- Holds the front bearing and seal of a hollow input shaft, inside a thin steel cup that flexes.
- Zero is the cup's inner floor; plus is toward the output.
- Cup: bore 79.8 mm. A 58 mm counterbore runs from 0 to +7 mm. Its wall bends between +0.5 and +2.5 mm and must not be touched there. The floor's rim swings 0.3 mm each way.
- Bearing: 68 mm outside, from −15.5 to −8.5 mm, pushed toward the output with 150 N.
- Seal: 63 mm outside, 4 mm wide, from −8 to −4 mm. The shaft there is 54.9 mm.
- A ball retainer, 73 mm across, turns with its end at −23.9 mm, and nothing else keeps it in.
- The shaft goes in from the open end with its bearing on. The bearing must be guided before the last 12 mm of travel.
- 5,000 a year, at up to 4,800 rpm.

The bearing must run true to the cup, yet the cup has to bend freely round its holder. One C45 sleeve does this, turned from tube, with the spigot and the 68 mm seat ground true to each other.

The spigot is 58.04 mm, a light press, and bottoms in the counterbore, so the 150 N goes straight into the end face. Its first 3.8 mm is waisted by 0.25 mm, which keeps it off the bending wall. The disc behind it is 3 mm thick and stands 1 mm from the cup's floor, more than the 0.3 mm swing.

The seat is 15 mm long for a 7 mm bearing. The extra length catches the bearing 15 mm before home, ahead of the 12 mm that the brief sets. It also brings the open end within 0.4 mm of the ball retainer and so keeps that in.

The bore past the seal is 55.5 mm, which leaves a 0.3 mm gap round the shaft against dirt.

CAD program (FreeCAD, mm):

```python
"""Bearing holder. Zero is its open end, 23.5 mm below the cup's inner floor; plus is toward the output.

The constants in _Z are heights above the input shaft's rear end, where the cup's inner floor lies at 56.
"""

import math
import FreeCAD as App
import Part
from FreeCAD import Vector

BREAK = 0.3  # chamfer of plain edges
LEAD_IN = 0.5  # chamfer of pilots and seats
ROOT = 0.5  # radius in turned corners
RELIEF_W, RELIEF_DEPTH = 1.1, 0.25  # groove beside a ground face
SPIGOT_FIT = 0.04
LENGTH = 68
BOSS_L = 7
BOSS_COLLAR_H = 2.5
NECK_L = 2
SPIGOT_D, SPIGOT_Z = 58, 63  # seat of the bearing holder in the boss, and its floor
DIAPHRAGM_ROOT = 0.5
CUP_FLOOR_Z = LENGTH - BOSS_L - BOSS_COLLAR_H - NECK_L - DIAPHRAGM_ROOT
FRONT_BEARING, FRONT_BEARING_Z = (55, 68, 7, 3.5, 34), 40.5  # 6711
HOLDER_D, HOLDER_BORE, HOLDER_Z, HOLDER_DISC, HOLDER_BEVEL = 74, 55.5, 32.5, 3, 3
HOLDER_WAIST, DIAPHRAGM_GAP = 3.8, 1  # the neck bends freely, and the diaphragm's rim swings 0.3 each way
HOLDER_H = SPIGOT_Z - HOLDER_Z
HOLDER_FLOOR_Z = CUP_FLOOR_Z - DIAPHRAGM_GAP - HOLDER_DISC
FRONT_SEAL = (55, 63, 4)


def eased(before, corner, after):
    """Where a corner's chamfer or radius begins and ends, and the middle of the radius's arc, or None without a radius."""
    p, a, b = (Vector(c[0] / 2, 0, c[1]) for c in (corner, before, after))
    back, on = (a - p).normalize(), (b - p).normalize()
    if len(corner) < 4:
        leg = sum(corner[2:])
        return p + back * leg, p + on * leg, None
    radius, half = corner[3], back.getAngle(on) / 2
    leg = radius / math.tan(half)
    middle = p + (back + on).normalize() * (radius / math.sin(half) - radius)
    return p + back * leg, p + on * leg, middle


def half_section(*corners):
    """Half the section of a turned piece. A corner is (diameter, z), (diameter, z, chamfer) or (diameter, z, 0, radius)."""
    ends = [eased(corners[k - 1], corner, corners[(k + 1) % len(corners)]) for k, corner in enumerate(corners)]
    edges = []
    for k, (start, end, middle) in enumerate(ends):
        edges.append(Part.LineSegment(ends[k - 1][1], start).toShape())
        if middle is not None:
            edges.append(Part.Arc(start, middle, end).toShape())
        elif start != end:
            edges.append(Part.LineSegment(start, end).toShape())
    return Part.Face(Part.Wire(edges))


def relief(d, side, start, shoulder):
    """Corners of the groove between a ground seat of that diameter and its shoulder, toward the shoulder; side is 1 in a bore and -1 on a shaft."""
    return [(d, start), (d + 2 * side * RELIEF_DEPTH, start), (d + 2 * side * RELIEF_DEPTH, shoulder)]


floor, stop = (z - HOLDER_Z for z in (HOLDER_FLOOR_Z, FRONT_BEARING_Z + FRONT_BEARING[2]))
seat_d, seal_d, spigot_d, back = FRONT_BEARING[1], FRONT_SEAL[1], SPIGOT_D + SPIGOT_FIT, floor + HOLDER_DISC
holder = half_section(
    (seat_d, 0, LEAD_IN), (HOLDER_D, 0, BREAK), (HOLDER_D, back, HOLDER_BEVEL), *reversed(relief(spigot_d, -1, back + HOLDER_WAIST, back)),
    (spigot_d, HOLDER_H, LEAD_IN), (HOLDER_BORE, HOLDER_H), (HOLDER_BORE, floor, LEAD_IN), (seal_d, floor, 0, ROOT), (seal_d, stop, LEAD_IN),
    *reversed(relief(seat_d, 1, stop - RELIEF_W, stop))).revolve(Vector(0, 0, 0), Vector(0, 0, 1), 360)

result = holder
Part.show(result)
```
